- Carries the valve block of a pneumatic carton gripper, across the ends of two upright side plates.
- Datum: midway between the side plates, at the height of their lower threads.
- Side plates: 10 mm thick, middles at ±155 mm, with M5 threads in their edges at heights 0 and 95. Their tops are at 105.
- Two beams run past on both sides, 320 mm apart inside.
- Below, a cylinder's top is at -28.
- Valve block: 0.7 kg, two M5 screws at -127 and -23 mm, height 75. It is fitted from outside, when the back can't be reached.
- It is carried on every move of a robot arm.
- One per gripper, 200 a year.

The plate has little to carry, so a flat piece of 6061 will do, laser-cut with no bends. I make it 8 mm thick because the valve block's screws need threads in the plate itself: nobody can hold a nut behind it. Eight millimetres gives an M5 a full length of thread.

It is 319 mm wide, which leaves half a millimetre to each beam and still covers almost the whole thickness of both side plates. From -10 to 105 mm in height, it ends level with their tops and stays 18 mm above the cylinder.

Four 5.5 mm holes match the threads in the side plates' edges. Screwed on there, the plate also ties the two side plates together at that end. The corners have a 3 mm radius. After cutting, the holes are made in a jig, the edges are deburred and the plate is anodised.

CAD program (CadQuery, mm):

```python
"""Valve plate, seen from outside. Y = 0 lies 100 mm above the side plates' lower threads, so a height in the brief is Y + 100; Z = 0 is the face that lies on the side plates."""

import cadquery as cq


def grid(us, vs):
    return [(u, v) for u in us for v in vs]


def both(size, middle=0):
    return (middle - size, middle + size)


CLEAR = {3: 3.4, 4: 4.5, 5: 5.5, 6: 6.6, 8: 9, 10: 11, 12: 13.5, 16: 17.5, 20: 22}
PROFILE = 40
BEAM_Y = 180
PLATE_T = 10
CHEEK_Y = BEAM_Y - PROFILE / 2 - PLATE_T
CHEEK_TOP = 5
STRIPPER_T = 8
VALVE_PLATE_SCREWS = (-5, -100)
VALVE_SCREWS, VALVE_Y = grid(both(52), [-25]), -75

result = (
    cq.Workplane("XY")
    .moveTo(0, (CHEEK_TOP - 110) / 2)
    .rect(2 * (CHEEK_Y + PLATE_T - 0.5), CHEEK_TOP + 110)
    .extrude(STRIPPER_T)
    .edges("|Z")
    .fillet(3)
    .faces(">Z")
    .workplane(origin=(0, 0, 0))
    .pushPoints(grid(both(CHEEK_Y + PLATE_T / 2), VALVE_PLATE_SCREWS))
    .hole(CLEAR[5])
    .faces(">Z")
    .workplane(origin=(0, 0, 0))
    .pushPoints([(VALVE_Y + u, v) for u, v in VALVE_SCREWS])
    .hole(5)
)
```
